- Stands behind the wearer's back. It joins a rear beam, a control box and two belts.
- Datum: midway between the hip axes. X to the left, Z up.
- Rear beam, behind: M4 threads at X 0 and ±110, Z 110 and 146.
- Control box, behind: M4 threads at X ±108, Z 181 and 277.
- Braking resistor, behind, rated 50 W and working in pulses (the robot stops itself if one reaches 220 J), to be cooled by this part: M3 screws at X −44.5, Z 177 and X −95.5, Z 195.
- Belts, in front: glued tapes, 80 mm wide and 50 high, from X ±20 outward, centred at Z 134 and 235.
- A back pad, in front, 164 mm wide, reaches up to Z 365. Two tapes 25 mm square hold it, glued on at X 0, Z 317 and 349. Nothing may stand proud in front.
- Load: 510 N rearward from the upper back, at Z 300.
- Needed: 60 a year.

Everything attaches to two flat faces, and the resistor wants a conductor of heat. That points to flat aluminium: 4 mm 6061-T6, laser-cut, 240 mm wide, from Z 97 to 365.

- **Bending:** at the lower box screws, 510 N × 119 mm = 61 N·m. Less the window and two countersinks, 182 mm of width remain, or 485 mm³: 125 MPa. The alloy yields near 275.
- **Windows:** one lies between the belt tapes, X ±20, and leaves them fully on metal. Two more lighten the top, where the moment has faded. The rib between them, 28 mm wide, takes the pad's tapes.
- **Screws:** all ten M4 holes are countersunk from the front, so that no head stands proud in front.
- **Resistor:** its M3 threads are cut in the plate itself, which presses its foot directly on the metal. A pulse of 220 J warms the plate's 0.54 kg by 0.5 °C, and ten in a row by 5 °C, which the wearer's back can bear.

The part in CadQuery (millimetres):

```python
"""Back plate, drawn lying flat: Y here is the brief's Z, and the top face is the front, toward the wearer.

The screws of box and resistor are placed from the box's middle, at BOX_Z; the resistor's are given as seen from behind, so their X changes sign.
"""

import cadquery as cq

LEFT, RIGHT = 1, -1
SIDES = (LEFT, RIGHT)
WIDTH = 360
WIDTH_MIN = 320
ARM_Z = 97
ARM_TOP = 159
BEAM_Z = (ARM_Z + ARM_TOP) / 2
BACK_T = 4
BACK_TOP = 365
BACK_SCREWS = [(x, BEAM_Z + s * 18) for x in (-110, 0, 110) for s in SIDES]
BELT_END = (WIDTH - WIDTH_MIN) / 2
BOX_Z = 265
BOX_SCREWS = [(s * 108, y) for s in SIDES for y in (-84, 12)]
RESISTOR_AT = (70, -79)
RESISTOR_HOLES = [(-25.5, -9), (25.5, 9)]
RESISTOR_SCREWS = [(RESISTOR_AT[0] + x, RESISTOR_AT[1] + y) for x, y in RESISTOR_HOLES]


def panel(x0, x1, y0, y1, r):
    """A rounded panel between these limits, as thick as the plate."""
    return (
        cq.Workplane("XY")
        .center((x0 + x1) / 2, (y0 + y1) / 2)
        .rect(abs(x1 - x0), abs(y1 - y0))
        .extrude(BACK_T)
        .edges("|Z")
        .fillet(r)
    )


plate = panel(-120, 120, ARM_Z, BACK_TOP, 10)
plate = plate.cut(panel(-BELT_END, BELT_END, 168, 262, 12))
for s in SIDES:
    plate = plate.cut(panel(s * 14, s * 102, 288, BACK_TOP - 16, 12))

plate = (
    plate.faces(">Z")
    .workplane(origin=(0, 0, BACK_T))
    .pushPoints(BACK_SCREWS + [(x, BOX_Z + y) for x, y in BOX_SCREWS])
    .cskHole(4.5, 8.96, 90)
)
plate = (
    plate.faces(">Z")
    .workplane(origin=(0, 0, BACK_T))
    .pushPoints([(-x, BOX_Z + y) for x, y in RESISTOR_SCREWS])
    .hole(3)
)

result = plate
```
